Please design the cover that closes a robot's forearm between elbow and cuff. It carries no load beyond knocks against a shelf, and it is seen by customers.

All positions are distances below the elbow's axis, along the forearm's own centre line. An aluminium ring, 84 mm across, lies from 83 to 90 mm. Two elbow covers end at 75 mm, where they are 93 mm across; their thin lip, 88 mm outside, runs on over the ring down to 90 mm. Your cover should also hold that lip down. The ring can take ten M2.5 screws from outside, every 36° at 86.5 mm.

The cuff starts at 148 mm, is 93 mm across and turns against the forearm by 160° each way. Inside, a drive and the cuff's link need 60 mm across. Stay within 97 mm outside. We build 80 a year.

Two diameters settle the form: a band that must go over the 88 mm lip, and a tube that runs down to the turning cuff. At 80 a year a mould doesn't pay, so it is printed in PA12 powder, in one piece without a seam, and painted.

The band is 88.5 mm inside, 0.25 mm clear of the lip all round, and 93.5 mm outside, close to the elbow covers. It starts at 75.4 mm, which leaves a 0.4 mm joint line. Ten counterbored holes leave 1.25 mm under the screws' heads, and the same screws clamp the lip to the ring.

Below the band the tube is 89 mm outside with a 2 mm wall. A short cone inside joins the two bores. The tube ends at 147 mm, 1 mm short of the cuff, and its 85 mm bore is well clear of the drive.

CAD program (CadQuery, mm):

```python
"""Forearm sleeve."""

import cadquery as cq

A5_FACE = 128  # elbow to the forearm drive's output
CLEAR = {2: 2.4, 2.5: 2.9, 3: 3.4, 4: 4.5, 5: 5.5, 6: 6.6, 8: 9, 10: 11}  # ISO 273, medium
CAP_HEAD = {2: 3.8, 2.5: 4.5, 3: 5.5, 4: 7, 5: 8.5, 6: 10, 8: 13, 10: 16}  # ISO 4762

STEP = 38  # the small drive's output to its step
RING_THICK = 7
A5_RING = STEP - A5_FACE
COVER_SCREW = 2.5

sleeve = (
    cq.Workplane("XZ")
    .polyline([
        (88.5 / 2, -75.4),
        (93.5 / 2 - 0.6, -75.4),
        (93.5 / 2, -75.4 - 0.6),
        (93.5 / 2, -97 + 0.8),
        (93.5 / 2 - 0.8, -97),
        (89 / 2, -97),
        (89 / 2, -147),
        (85 / 2, -147),
        (85 / 2, -93),
        (88.5 / 2, -91),
    ])
    .close()
    .revolve(360, (0, 0, 0), (0, 1, 0))
)

# A clearance hole and a counterbore where a head bears, looking along x
screw_seat = (
    cq.Workplane("YZ", origin=(-3, 0, 0))
    .circle(CLEAR[COVER_SCREW] / 2)
    .extrude(4)
    .union(cq.Workplane("YZ").circle((CAP_HEAD[COVER_SCREW] + 0.9) / 2).extrude(5))
)
screw_seats = (
    cq.Workplane("XY", origin=(0, 0, A5_RING + RING_THICK / 2))
    .polarArray(91 / 2, 0, 360, 10)
    .eachpoint(lambda place: screw_seat.val().moved(place), useLocalCoordinates=True)
)

result = sleeve.cut(screw_seats)
```
